- Holds the belt pulley on a grinder's wheel motor at the right distance, so that its four grooves line up with those of the spindle's pulley.
- Motor shaft: 38 mm in diameter, with a 45 mm shoulder as datum.
- The pulley's near face must stand 13 mm from that shoulder. Its grooves are 15 mm apart.
- An M12 screw in the shaft's end draws the pulley toward the shoulder, through this part.
- The pulley's key begins 22 mm from the shoulder and carries the torque.
- At the pulley's near face its bore is chamfered out to 40 mm, and its keyway, 10 mm wide, runs out through that face.
- The shaft passes through a slot 52 mm wide in a fixed plate, which lies 2 to 8 mm from the shoulder.
- 1750 rev/min, behind a belt guard.
- One for each machine, 60 a year.

Drawn right up to the shaft's shoulder, the pulley would sit 13 mm out of line, nearly a whole groove. A plain ring 13 mm long fills that distance, and the end screw clamps everything solid.

- **Outside:** 45 mm, equal to the shoulder, so the full face is backed. In the plate's 52 mm slot it turns with 3.5 mm to spare on each side.
- **Bore:** 38.08 mm slides over the shaft by hand. It needs no keyway, as the key begins 9 mm beyond the ring. The key stands 3 mm proud of the shaft, so the ring goes on before it.
- **Strength:** the end at the pulley has the least contact. Between the pulley's 40 mm chamfer and the ring's own 0.5 mm outer one lie π/4 x (44² - 40²) = 264 mm², and the keyway takes 20 mm² of that. Every 10 kN of screw pull therefore presses the remaining 244 mm² with only 41 N/mm².
- **Making:** turned from C45 tube, which leaves little to bore out, and blackened against rust.

The model, in CadQuery:

```python
"""Pulley spacer. Between the motor shaft's shoulder and its pulley"""

import cadquery as cq

PLAY = 0.04
HEAD_X = (62, 511)
MOTOR_SHOULDER = HEAD_X[1] - 2
WHEEL_BELT_X = HEAD_X[1] + 45
PULLEY_W = 68


def around(middle, width):
    return middle - width / 2, middle + width / 2


PULLEY_X = around(WHEEL_BELT_X, PULLEY_W)
bore = 38 + 2 * PLAY
d = 45
width = PULLEY_X[0] - MOTOR_SHOULDER
edge = 0.5

result = (
    cq.Workplane("XY")
    .circle(d / 2)
    .circle(bore / 2)
    .extrude(width)
    .edges("%CIRCLE")
    .chamfer(edge)
)
```
